Joins a robot's arm to the shaft that tilts it. The arm's head is two upright plates, 6.35 mm thick, with inner faces 31 mm apart.

Positions are (along the arm, above) from the shaft's axis, in mm:
- Shaft: 12.7 hexagon, right through. It slides in at assembly and must then have no play. The plates clear it.
- Two 6 x 40 dowels, reaching 4.5 into each plate: (15, 3) and (45, 3).
- Two M5 screws from each side: (25, -3) and (36, -3), reaching 9.7 past the plate.
- A roller behind reaches to -13.5 along the arm, and down to -9.3.
- The boom slides above, its underside at 23.3.
- Tools reach it from behind, below that roller.

Torque is 128 N m when the brake holds, in both directions. Keep it light, as it rides high on the robot. Two a year.

A loose hexagon would let the arm rock, so the hub clamps it. The bore is broached 0.05 mm over size, and a 1.5 mm slit runs from it to the underside. Two M5 screws from the rear, 14.5 mm below the axis, draw the slit shut over the full 31 mm width.

The torque leaves through the dowels, 30 mm apart: 128 / 0.030 = 4.3 kN on each, shared by two plates. That is 2.1 kN a shear plane, or 75 MPa. The four side screws hold the plates against the hub. Dowel holes are 5.99 mm, for a press fit.

The block is 63.5 x 31.75 mm, a flat-bar size, so only its ends are faced. It ends 1.5 mm short of the roller and 12.5 mm under the boom. Only 4.4 mm of metal remains above the bore, so I choose 7075-T6: stronger than 6061, lighter than steel.

CAD program (CadQuery, mm):

```python
"""Head hub. In (u, w, x): u along the arm and w above, both from the shaft's axis, and x across the arm from the hub's left face. Two screws draw the slit shut, which takes the play out of the hexagon."""

from math import cos, radians, tan
import cadquery as cq

HEX = 12.7
HEX_PLAY = 0.05
BEARING_PRESS = 0.01
PITCH = {3: 0.5, 4: 0.7, 5: 0.8, 6: 1.0, 8: 1.25, 10: 1.5}
TAP_DRILL = {3: 2.5, 4: 3.3, 5: 4.2, 6: 5.0, 8: 6.8}  # machine screws without a lock nut get thread locker
CLEAR = {3: 3.4, 4: 4.5, 5: 5.5, 6: 6.6, 8: 9.0}
HEAD_X = 15.5
HUB_US, HUB_WS, HUB_SLIT, HUB_PINCH = (-12, 51.5), (-21, 10.75), 1.5, (8, -14.5)  # a split hub grips the pivot shaft over the head's whole width
HUB_DOWELS = [(15, 3), (45, 3)]
HUB_BOLTS = [(25, -3), (36, -3)]
DOWEL = (6, 40)
SIDES = {-1: "left", 1: "right"}


def tapped(size, place, depth):
    """The cutter of a blind thread that runs along +u from its place; its drill runs three pitches further."""
    core, end = TAP_DRILL[size] / 2, depth + 3 * PITCH[size]
    return (
        cq.Workplane("XY", origin=place)
        .polyline([(0, 0), (0, size / 2), (depth, size / 2), (depth, core), (end, core), (end + core * tan(radians(31)), 0)])
        .close()
        .revolve(360, (0, 0, 0), (1, 0, 0))
    )


(rear, front), (bottom, top) = HUB_US, HUB_WS
pinches = [(HUB_PINCH[1], HEAD_X + side * HUB_PINCH[0]) for side in SIDES]

hub = (
    cq.Workplane("XY", origin=(rear, bottom, 0))
    .box(front - rear, top - bottom, 2 * HEAD_X, centered=False)
    .faces(">Z")
    .workplane(origin=(0, 0, 0))
    .polygon(6, (HEX + HEX_PLAY) / cos(radians(30)))
    .cutThruAll()
    .moveTo(0, bottom / 2)
    .rect(HUB_SLIT, -bottom)
    .cutThruAll()
    .pushPoints(HUB_DOWELS)
    .hole(DOWEL[0] - BEARING_PRESS)
    .pushPoints(HUB_BOLTS)
    .hole(5)
)
hub = hub.cut(cq.Workplane("YZ", origin=(rear, 0, 0)).pushPoints(pinches).circle(CLEAR[5] / 2).extrude(-rear))
for w, x in pinches:
    hub = hub.cut(tapped(5, (HUB_SLIT / 2, w, x), 14))

result = hub
```
